At the back of a toy robot's pelvis is an opening across the seam of its two halves. Design the cover for it. The opening is a trapezium 12.8 mm high, 19 mm wide at the bottom and 33 mm at the top, measured 28.8 mm behind the body's middle plane. Its edges close in by 10° towards the inside. The pelvis surface round it curves gently, and the cover should carry that curve on.

The same fastener must also hold a second cover at the front. That one ends in a boss 5.4 mm across, cored for a 2.6 mm tapping screw, with its tip 12 mm ahead of the middle plane and its axis 6.5 mm above the opening's lower edge. The way between is free, except for a plate 4.5 mm above that axis and a cross tube whose top is 4.5 mm below it. No load but children's fingers. 100,000 a year.

A single screw can hold both covers if this one reaches through to the other. The cover is therefore a small ABS shell, 1.6 mm thick, with a tube about 43 mm long on its inside.

The tube is 7.6 mm across at its tip and widens by 0.6° a side for the mould. That keeps it clear of the plate above and the cross tube below. The front cover's boss enters its end by 1 mm, in a socket 2 mm deep, so the two line up by themselves. The screw's head sits 3.6 mm inside the tip, at the bottom of a long well, and an 8 mm screw is enough: it reaches over 5 mm into the boss.

The edge has the opening's 10° taper with only 0.03 mm of clearance. Tightening the screw draws the cover onto that seat, so that it needs no flange or clips. The cover moves in by 0.03 / tan 10° = 0.17 mm on the way, and that is why the socket is deeper than the boss enters. The floor of a socket 1 mm deep would stand on the boss's tip with those 0.17 mm still to go, and the cover would stay loose in the opening. At 2 mm, some 0.8 mm is still free there when the edge has seated. The outer face is cut from the pelvis's own surface and lies 0.17 mm below it once the screw is tight.

The model, in CadQuery:

```python
"""Rear cover. x = 0 is the seam and y = 0 the body's middle plane, with the rear towards +y.
z counts up from the floor under the standing robot: the opening's lower edge lies at z = 195.5."""

import math
import cadquery as cq

WALL = 1.6
DRAFT = 1.5  # shells and openings
PIN_DRAFT = 0.6  # bosses, wells and ribs
CLEAR_D, WELL_D = 2.9, 5.2
BOSS_D, TUBE_D = 5.4, 7.6  # each boss enters its tube, which locates the halves


def slope(angle):
    return math.tan(math.radians(angle))


def sunk(net, i, j, inset):
    """A corner of the net moved inward by inset; the seam stays at x = 0, the last row flat."""
    point = net[i][j]
    along = [net[k + 1][j] - net[k][j] for k in (i - 1, i) if k < len(net) - 1]
    across = [net[i][k + 1] - net[i][k] for k in (j - 1, j) if k < len(net[0]) - 1]
    faces = [a.cross(b).normalized() for a in along for b in across]
    mean = sum(faces, cq.Vector()).normalized()
    axes = [cq.Vector(1, 0, 0), cq.Vector(0, 1, 0), cq.Vector(0, 0, 1)]
    end = cq.Vector(-slope(DRAFT), 0, -1).normalized()
    on_seam, on_end = j == len(net[0]) - 1, i == len(net) - 1

    # weighted least squares: (direction, distance to move along it, weight)
    rules = [(n, inset, 1) for n in faces] + [(e, inset * mean.dot(e), 0.1) for e in axes]
    if on_seam:
        rules.append((axes[0], 0, 100))
    if on_end:
        rules.append((end, inset, 100))
    a, b, c = [sum((n * (n.toTuple()[k] * weight) for n, _, weight in rules), cq.Vector()) for k in range(3)]
    goal = sum((n * (far * weight) for n, far, weight in rules), cq.Vector())
    size = a.dot(b.cross(c))
    move = cq.Vector(goal.dot(b.cross(c)) / size, goal.dot(c.cross(a)) / size, goal.dot(a.cross(b)) / size)
    if on_seam:
        move = cq.Vector(0, move.y, move.z)
    if on_end:
        move = move + cq.Vector(0, 0, (inset - move.dot(end)) / end.z)
    return point + move


PELVIS_HALF, PELVIS_TOP = 28.5, 210.7
PELVIS = [(170, PELVIS_HALF - 0.5, 19), (184, PELVIS_HALF, 28), (PELVIS_TOP, PELVIS_HALF, 31.5)]  # z, half width, rear
PELVIS_BLEND = 5  # reach of the blend at the rear's outer corner


def rear_cover_body(inset=0):
    """The pelvis behind its rear wall, which is ruled between the two upper rows."""
    net = []
    for z, x, rear in PELVIS:
        lean = slope(DRAFT) if z == PELVIS_TOP else 0  # the flat top leans in by the draft
        row = [(x, 2), (x - 0.5, rear * 0.65), (x * 0.55, rear - 0.8), (0, rear)]
        net.append([cq.Vector(px, py, z - px * lean) for px, py in row])

    reach = PELVIS_BLEND / (net[1][2] - net[1][1]).Length
    curves = []
    for i in (1, 2):
        side, corner, seam = [sunk(net, i, j, inset) for j in (1, 2, 3)]
        curves.append(cq.Edge.makeBezier([side + (corner - side) * reach, corner, seam]))
    wall = cq.Face.makeRuledSurface(*curves)
    half = cq.Solid.extrudeLinear(wall, cq.Vector(0, -60, 0))
    return cq.Workplane(obj=half).mirror("YZ", union=True)


COVER_SCREW = (0, -13, 202)  # where the tube meets the boss
COVER_SOCKET = 2  # deeper than the boss enters, so that the cover's edge seats before the socket's floor meets the boss
REAR_COVER = [(9.5, 195.5), (16.5, 208.3)]


def rear_outline(grow):
    """The rear cover's corners, with every side moved out by grow."""
    (x0, z0), (x1, z1) = REAR_COVER
    lean = (x1 - x0) / (z1 - z0)
    low = x0 - grow * lean + grow * math.hypot(1, lean)
    high = x1 + grow * lean + grow * math.hypot(1, lean)
    return [(low, z0 - grow), (high, z1 + grow), (-high, z1 + grow), (-low, z0 - grow)]


def rear_window(grow=0):
    """The rear cover's outline; it narrows inward, so that the cover's screw draws it onto a seat."""
    return (
        cq.Workplane("XZ", origin=(0, 22, 0))
        .polyline(rear_outline(grow - 1.2)).close()
        .workplane(offset=-12)
        .polyline(rear_outline(grow - 1.2 + 12 * slope(10))).close()
        .loft(ruled=True)
    )


def turned(*profile):
    """A body of revolution about the screw's axis. The profile lists (diameter, place) from end to end."""
    points = [(0, profile[0][1]), *((d / 2, place) for d, place in profile), (0, profile[-1][1])]
    return (
        cq.Workplane("XY", origin=COVER_SCREW)
        .polyline(points).close()
        .revolve(360, (0, 0, 0), (0, 1, 0))
    )


tube = turned((TUBE_D, 0), (TUBE_D + 120 * slope(PIN_DRAFT), 60))

# Through the tube: the socket for the boss, the screw's hole and the well for its head
well = turned(
    (BOSS_D + 0.35, 0),
    (BOSS_D + 0.15, COVER_SOCKET),
    (CLEAR_D, COVER_SOCKET),
    (CLEAR_D, COVER_SOCKET + WALL),
    (WELL_D, COVER_SOCKET + WALL),
    (WELL_D + 120 * slope(PIN_DRAFT), COVER_SOCKET + WALL + 60),
)

result = (
    rear_cover_body()
    .cut(rear_cover_body(WALL))
    .intersect(rear_window(-0.03))
    .union(tube.intersect(rear_cover_body(WALL / 2)))
    .cut(well)
)
```
